An air-floated laboratory table needs the slab that instruments stand on. It should weigh between 75 and 100 kg, since its mass steadies the table, and it carries up to 90 kg more. It lies loose on four discs of 60 mm diameter, centred 395 mm left and right and 270 mm front and back of the middle. A fixed apron surrounds it, 916 x 646 mm inside, with a rim above that leaves an opening of 810 x 540 mm; the slab must hide its edges under that rim and may drift 3 mm any way without touching. A 1 mm laminate covers its upper face. Movers hoist it with four M10 swivel rings. Output is 150 a year.

Steel gives the mass in little height: 900 x 630 x 20 mm weighs 89 kg. It is stiff enough too. With 90 kg at the middle, taken as a beam over the 790 mm between the discs, it sags about 0.1 mm.

The outline leaves 8 mm to the apron on every side, so 5 mm remain after a 3 mm drift. The edges reach 45 mm under the rim and stay hidden.

S235 plate is laser cut with 10 mm corner radii, painted, and left bare on top for the glue. The hoist threads go into the left and right edges, 200 mm either side of the middle, so the work surface has no holes. They are drilled 25 mm deep and tapped for 20, two diameters, at mid-thickness, where the 8.5 mm core leaves nearly 6 mm of steel above and below. A 20 mm edge is narrow for a ring's base, so its seat is to be tested.

The model, in build123d:

```python
"""Top plate."""

from math import radians, tan
from build123d import *

CORE = {4: 3.3, 6: 5, 10: 8.5}  # tap drills
TOP_W = 900
TOP_D = 630
TOP_T = 20
TOP_R = 10
EYE, EYE_Y, EYE_THREAD, EYE_DRILL = 10, 200, 20, 25  # threads for swivel hoist rings
POINT = tan(radians(31))  # a drill's point is this much of its radius long
UP, DOWN = (Align.CENTER, Align.CENTER, Align.MIN), (Align.CENTER, Align.CENTER, Align.MAX)


def boss(d, z0, z1, mode=Mode.ADD):
    """A cylinder on the z axis of the current places, between two heights."""
    with Locations((0, 0, min(z0, z1))):
        Cylinder(d / 2, abs(z1 - z0), align=UP, mode=mode)


def bore(d, z0, z1):
    boss(d, z0, z1, Mode.SUBTRACT)


def drilled(d, depth):
    """A blind hole with its point, down from the current places."""
    bore(d, 0, -depth)
    with Locations((0, 0, -depth)):
        Cone(0, d / 2, d / 2 * POINT, align=DOWN, mode=Mode.SUBTRACT)


def tapped(d, core, thread, depth):
    drilled(core, depth)
    bore(d, 0, -thread)


with BuildPart() as top:
    with BuildSketch():
        RectangleRounded(TOP_W, TOP_D, TOP_R)
    extrude(amount=TOP_T)
    with Locations([Plane((s * TOP_W / 2, y, TOP_T / 2), z_dir=(s, 0, 0)) for s in (-1, 1) for y in (-EYE_Y, EYE_Y)]):
        tapped(EYE, CORE[EYE], EYE_THREAD, EYE_DRILL)

result = top.part
```
